A spray nozzle has to hang below the motor pod of a drone, clear of the pod and the arm.

- Datum: the pod's flat underside, on the rotor's axis.
- Above it is a plastic floor, 3 mm thick, with a 5.5 mm hole. An M5 x 16 screw comes down through it under a washer 30 mm across and 1.5 mm thick.
- The nozzle's top face sits 96 mm below the datum. It has an M8 stud, 16 mm long, and a body 20 mm across, and weighs 22 g with its hose fitting.
- The spray hose reaches the nozzle from the side and is not carried inside.
- Landings reach 3 g, so about 1 N acts at the nozzle.
- Constant contact with crop chemicals and rinse water.
- The product needs 400 a year.

Chemicals decide the material and stiffness decides the form. Acetal stands up to water and most sprays, is light, and takes threads well. At 400 a year I turn it from rod, with no mould to pay back.

The stalk is 96 mm long and 17 mm in diameter, which leaves 4.5 mm of wall round the M8 thread. Strength asks for far less: 1 N at its end bends it by only about 0.1 N m. I keep the diameter for stiffness, since a 12 mm stalk would be four times as limp under the rotor's shaking. The price is mass: solid, it weighs about 33 g, half as much again as the nozzle.

At the top it widens through a cone to a 30 mm flange. This matches the washer on the other side, so the thin floor is clamped between two equal faces and the stalk cannot rock on its single screw.

The M5 thread is 16 mm deep and the screw enters 11.5 mm. The M8 thread is 22 mm deep for a 16 mm stud, so both joints close on their faces before a thread runs out.

CAD program (OpenSCAD, mm):

```openscad
// Nozzle stalk.

$fn = 96;

eps = 0.01;

stalk_d = 17;
stalk_l = 96;
stalk_flange = 30;
stalk_flange_t = 4;
stalk_thread = 5;
stalk_tap = 16;
nozzle_thread = 8;
nozzle_tap = 22;

stalk_outside = [
    [stalk_d / 2 - 0.5, -stalk_l],
    [stalk_d / 2, 0.5 - stalk_l],
    [stalk_d / 2, -2 * stalk_flange_t - 2],
    [stalk_flange / 2, -stalk_flange_t],
    [stalk_flange / 2, 0]
];

// A cylinder along z, from start to end.
module rod(d, start, end) {
    translate([0, 0, start])
        cylinder(d = d, h = end - start);
}

module stalk() {
    difference() {
        rotate_extrude()
            polygon(concat([[0, -stalk_l]], stalk_outside, [[0, 0]]));
        rod(stalk_thread, -stalk_tap, eps);
        rod(nozzle_thread, -stalk_l - eps, nozzle_tap - stalk_l);
    }
}

stalk();
```
